Rear wall of a control cabinet, 975 mm high, fitted between side walls 311 mm apart. The switchgear goes in and is serviced through it.

- A mounting plate of 256 × 620 mm, with its devices on, goes in through this wall after the cabinet has been welded.
- A door of 286 × 840 mm, centred 535 mm above the floor, shuts flat against the wall with all four edges.
- Three cables enter low down, through one M20 and two M25 glands. Their hexagons measure up to 30 mm across flats. They must stay clear of the door.
- Hinges are welded on beside the door.
- The cabinet is steel and is painted after welding. Twenty a year.

The opening has to lie between two sizes: larger than the mounting plate and smaller than the door. At 262 × 820 mm it passes the 256 mm plate with 3 mm at each side. The door covers its edge by 12 mm at the sides and 10 mm at top and bottom, all round.

That leaves a rim 24.5 mm wide at each side. In 2 mm DC01 this is enough, because the side walls are welded along its outer edges. The wall is laser-cut and stays flat, so the door's edges meet one plane. The opening's corners have a 5 mm radius.

The gland holes are 20.5 and 25.5 mm, in a row 75 mm above the floor and 38 and 40 mm apart. A 30 mm hexagon is 34.6 mm over its corners, so neighbours can be turned without touching. The glands end about 92 mm up, and the door begins at 115 mm.

The part in FreeCAD (millimetres):

```python
"""Console back, drawn lying flat: y is the height above the floor, and the outer face is at z = 2."""

import FreeCAD as App
import Part
from FreeCAD import Vector

SHEET = 2
CONSOLE_W = 315
CONSOLE_H = 975
DOOR_Z = 535
OPENING = (262, 820)
GLAND_Z, GLANDS = 75, ((-88, 20), (-50, 25), (-10, 25))  # mains, power, signals
CONSOLE_IN = CONSOLE_W - 2 * SHEET

back = Part.makeBox(CONSOLE_IN, CONSOLE_H, SHEET, Vector(-CONSOLE_IN / 2, 0, 0))

opening = Part.makeBox(*OPENING, SHEET + 2, Vector(-OPENING[0] / 2, DOOR_Z - OPENING[1] / 2, -1))
opening = opening.makeFillet(5, [e for e in opening.Edges if e.BoundBox.ZLength > SHEET])

cuts = [opening]
for x, m in GLANDS:
    cuts.append(Part.makeCylinder(m / 2 + 0.25, SHEET + 2, Vector(x, GLAND_Z, -1)))
back = back.cut(cuts)

result = back
Part.show(result)
```
